A small robotic fish floats with its stern open to the water and needs extra lift there, placed high so that it also helps to right the fish.

- At least 2 g of lift, all of it below the waterline at z = 57. Sizes are in mm, with z up from the keel and x aft from the flat rear wall of the electronics package.
- It sits against that wall, under an arched hood. At x = 15 the hood's inside half width is about 8.5 at z = 44.5, 7.5 at z = 50.5 and 6.2 at z = 55.5.
- A screw boss in the hood comes down to z = 56.
- The foot of the tail's mounting reaches up to z = 40.5, and leads run aft from it.
- It stays under water for hours at a time.
- Five a year.

Lift of 2 g takes a little over 2 cm³ of something that weighs almost nothing and doesn't soak. Closed-cell foam does that, and a laser cuts it from sheet with no tool to pay for.

The outline is a six-sided arch that follows the hood: 16.6 mm wide at the bottom, 14.6 at mid height and 11 at the top. It runs from z = 44.5 to 55.5, so it passes under the screw boss and leaves 4 mm over the tail's foot, with the leads lower still.

That is 158 mm² of face. Sheet 15 mm thick gives 2.4 cm³, or 2.4 g of displaced water, and the foam's own small weight comes off that. The hood narrows toward the stern, so I size the outline for its narrow end and keep the sides straight; that still gives the lift. One flat face goes against the package's wall.

The model, in CadQuery:

```python
"""Trim foam, drawn lying on its front face: here X runs across the fish, Y is its height z from the keel, and Z runs aft from the package's rear wall."""

import cadquery as cq

FOAM_T = 15
FOAM_SIDE = [(8.3, 44.5), (7.3, 50.5), (5.5, 55.5)]  # trim foam under the hood, y and z
FOAM_OUTLINE = FOAM_SIDE + [(-y, z) for y, z in reversed(FOAM_SIDE)]

foam = cq.Workplane("XY").polyline(FOAM_OUTLINE).close().extrude(FOAM_T)

result = foam
```
